Design one blade of a two-blade folding rotor that turns anticlockwise, seen from above. The pair must lift 8 N in hover and 20 N at 4,500 rpm.

Measure from the rotor's axis, with heights from the blade root's mid-plane. The blade swings 93° each way on a 5 mm sleeve at radius 16. It is held between two flat washers 14 mm across, whose faces are 3.2 mm apart plus 0.1 mm of play. The hub's central block is 16 mm wide and ends at 8.5 mm. Hub plates lie 2.2 mm above the root's mid-plane, out to radius 23, and 2.1 mm below it, out to radius 22. The tip must stay within radius 240.

Blades strike grass and branches, and the owner pays for each one, so a replacement has to be cheap and match its partner in weight. Outdoor use to 40 °C. We need 400 a year, plus spares.

At 400 a year plus spares, one mould pays and repeats weight and twist well. I use PA6 with 30 % glass; laid-up carbon would be stiffer but dear to break.

The tip is at 228.6 mm. The chord is widest, about 40 mm, at radius 52, and pitch falls from 20° there to 10° at 205. The edges are 1 mm blunt.

With 3.5° less pitch the pair would miss full lift: it would give about 16 N at 4,500 rpm, not 20 N. At 20 N the downwash of 7.1 m/s takes 5.0° at radius 171, where pitch is 11.4° and the 3 % camber is worth 3.4°. The 9.8° left give a lift coefficient near 0.98. With chord times radius squared summing to 0.00009 m⁴ along a blade, that lifts 0.6 x 471² x 0.98 x 2 x 0.00009 = 23.5 N, or 22.6 N once the downwash grows. Air at 40 °C is 6 % thinner and leaves 21 N, of which 1 N is spare for leakage round the tips. Thrust must be measured before the mould is cut.

The root is flat, 3.2 mm thick and 14 mm wide, with a 5.2 mm hole, and it clears the hub block by 0.5 mm. A tapering rib carries it into the blade as far as radius 45.

The blade weighs about 16 g, centred near 100 mm, so it pulls 0.016 x 0.1 x 471² = 355 N. Beside the hole that is 355 / (8.8 x 3.2) = 13 MPa. Lift of 11.3 N near radius 160 adds 65 MPa at the washer's edge, before the pull straightens the blade. Fatigue must be tested.

The part in CadQuery (millimetres):

```python
"""Blade."""

import math
import cadquery as cq

PROP_R = 228.6
PIVOT_X = 16
ROOT_T = 3.2
ROOT_W, RIB_END = 14, 45
SLEEVE_D = 5
BLADE = [  # radius, leading edge y, z, trailing edge y, z, thickness
    (24, 6, -0.2, -6, -0.2, 2.2), (30, 7, -0.3, -8.4, -1, 2.3), (38, 7.4, -0.3, -13.5, -3.8, 2.5), (46, 7.8, -0.3, -24, -9, 2.8), (52, 8, 1.1, -30, -12.8, 2.9),
    (62, 8.3, 1.3, -29.5, -11.8, 2.8), (90, 8.6, 1.1, -26, -8.8, 2.5), (130, 8.3, 0.6, -21, -6.2, 2.1), (170, 7.3, -0.1, -16.5, -4.9, 1.8),
    (205, 5.3, -1.2, -13, -4.5, 1.5), (220, 2, -2.1, -11.5, -4.5, 1.3), (PROP_R, -3, -2.9, -11, -4.4, 1.2)]
CAMBER, BLADE_EDGE = 0.03, 1  # blunt edges


def sin(angle):
    return math.sin(math.radians(angle))


def cos(angle):
    return math.cos(math.radians(angle))


def through(rows, places, s):
    """The row at s, on curves that pass through the given rows and never overshoot them."""
    def rate(i):
        return [(v - u) / (places[i + 1] - places[i]) for u, v in zip(rows[i], rows[i + 1])]

    def slope(i):
        if i in (0, len(rows) - 1):
            return rate(max(i - 1, 0))
        return [2 * p * q / (p + q) if p * q > 0 else 0 for p, q in zip(rate(i - 1), rate(i))]

    k = min(max(sum(place <= s for place in places) - 1, 0), len(rows) - 2)
    h = places[k + 1] - places[k]
    t = (s - places[k]) / h
    return [(1 + 2 * t) * (1 - t) ** 2 * a + t * (1 - t) ** 2 * h * p + t * t * (3 - 2 * t) * b + t * t * (t - 1) * h * q
            for a, b, p, q in zip(rows[k], rows[k + 1], slope(k), slope(k + 1))]


def even(rows, count):
    """So many rows at even steps: a loft through uneven sections bulges."""
    run = [0]
    for a, b in zip(rows, rows[1:]):
        run.append(run[-1] + math.dist(a[:4], b[:4]))
    return [through(rows, run, run[-1] * (k / (count - 1))) for k in range(count)]


def loop(ring):
    return cq.Wire.assembleEdges([cq.Edge.makeSpline(ring, periodic=True, parameters=list(range(len(ring) + 1)))])


def skin(rings):
    """The loft through rings of points."""
    return cq.Solid.makeLoft([loop(ring) for ring in rings])


def camber_point(row, share):
    """The point of a blade's section that lies so far from its leading edge to its trailing edge, midway between the faces."""
    r, y0, z0, y1, z1, _ = row
    return cq.Vector(r, y0 + (y1 - y0) * share, z0 + (z1 - z0) * share + 4 * CAMBER * (y0 - y1) * share * (1 - share) * min((r - BLADE[0][0]) / 30, 1))


def rise(thick, a):
    return ((thick - BLADE_EDGE) * sin(a) * (1 + 0.3 * cos(a)) + BLADE_EDGE * max(-1, min(1, 3.3 * sin(a)))) / 2


foil = skin([[camber_point(row, (1 - cos(a)) / 2) + cq.Vector(0, 0, rise(row[5], a)) for a in range(90, 450, 18)] for row in even(BLADE, 36)])

root = (
    cq.Workplane("XY", origin=(0, 0, -ROOT_T / 2))
    .moveTo(PIVOT_X, ROOT_W / 2)
    .threePointArc((PIVOT_X - ROOT_W / 2, 0), (PIVOT_X, -ROOT_W / 2))
    .lineTo(27, -ROOT_W / 2)
    .lineTo(RIB_END, -2.5)
    .lineTo(RIB_END, 4.5)
    .lineTo(27, ROOT_W / 2)
    .close()
    .moveTo(PIVOT_X, 0)
    .circle((SLEEVE_D + 0.2) / 2)
    .extrude(ROOT_T)
    .edges("|Z and >X")
    .fillet(2)
)

result = root.union(cq.Workplane(obj=foil))
```
